Six panels close the sides of a drone's hexagonal body, keep grass and fingers out and let cooling air reach the electronics; that makes 1,500 a year. Each stands between two plates 37 mm apart, whose spacing is fixed by other pieces. From the middle of the side, the 2 mm upper plate has slots centred at ±47 mm for tabs 10 mm long, the 3 mm lower plate has one central slot for a tab 58 mm long, all slots are 1.8 mm wide, and hinge blocks leave 124 mm along the side.

The panel carries no load, so it can be thin: 1.5 mm phenolic laminate, which leaves 0.15 mm on each side in the slots. Tabs hold it without screws once the upper plate is down. Profile, tabs and vents are all routed from one side of the sheet.

The panel must not hold the plates apart. Its body is therefore 36.7 mm high, 0.3 mm less than the gap. It is 118 mm long, about 3 mm short of the hinge block at each end. The upper tabs rise 2 mm and the foot tab drops 3 mm, to match the plates.

A round cutter would leave a fillet where a tab meets the shoulder, and the panel would ride up on it. A 1.7 mm relief beside each tab removes that corner. Four upright slots, 29 × 3.5 mm, pass the air and leave nearly 4 mm of sheet above and, with the foot tab, nearly 7 mm below.

CAD program (OpenSCAD, mm):

```openscad
// Side panel.

$fn = 96;

BODY_GAP = 37;
// lower plate, upper plate, panel
LOWER_T = 3;
PLATE_T = 2;
THIN_T = 1.5;
TAB_PLAY = 0.15; // on each side of a panel
PANEL_L = 118;
TOP_TAB_L = 10;
TOP_TAB_PITCH = 94;
FOOT_TAB_L = 58;
TAB_RELIEF_D = 1.7; // lets the panel's shoulder seat beside each tab
PANEL_VENTS = 4;
PANEL_VENT_PITCH = 10.5;
PANEL_VENT_L = 29;
PANEL_VENT_W = 3.5;

height = BODY_GAP - 2 * TAB_PLAY;
// x, length, up
tabs = [
    [TOP_TAB_PITCH / 2, TOP_TAB_L, 1],
    [-TOP_TAB_PITCH / 2, TOP_TAB_L, 1],
    [0, FOOT_TAB_L, -1]
];

module vent() {
    hull()
        for (side = [-1, 1])
            translate([0, side * (PANEL_VENT_L - PANEL_VENT_W) / 2])
                circle(d = PANEL_VENT_W);
}

module panel() {
    linear_extrude(height = THIN_T)
        difference() {
            union() {
                square([PANEL_L, height], center = true);
                for (tab = tabs)
                    translate([tab[0], tab[2] * height / 2])
                        square([tab[1], 2 * (tab[2] > 0 ? PLATE_T : LOWER_T)], center = true);
            }
            for (tab = tabs, side = [-1, 1])
                translate([tab[0] + side * (tab[1] + TAB_RELIEF_D) / 2, tab[2] * height / 2])
                    circle(d = TAB_RELIEF_D);
            for (i = [0 : PANEL_VENTS - 1])
                translate([(i - (PANEL_VENTS - 1) / 2) * PANEL_VENT_PITCH, 0])
                    vent();
        }
}

panel();
```
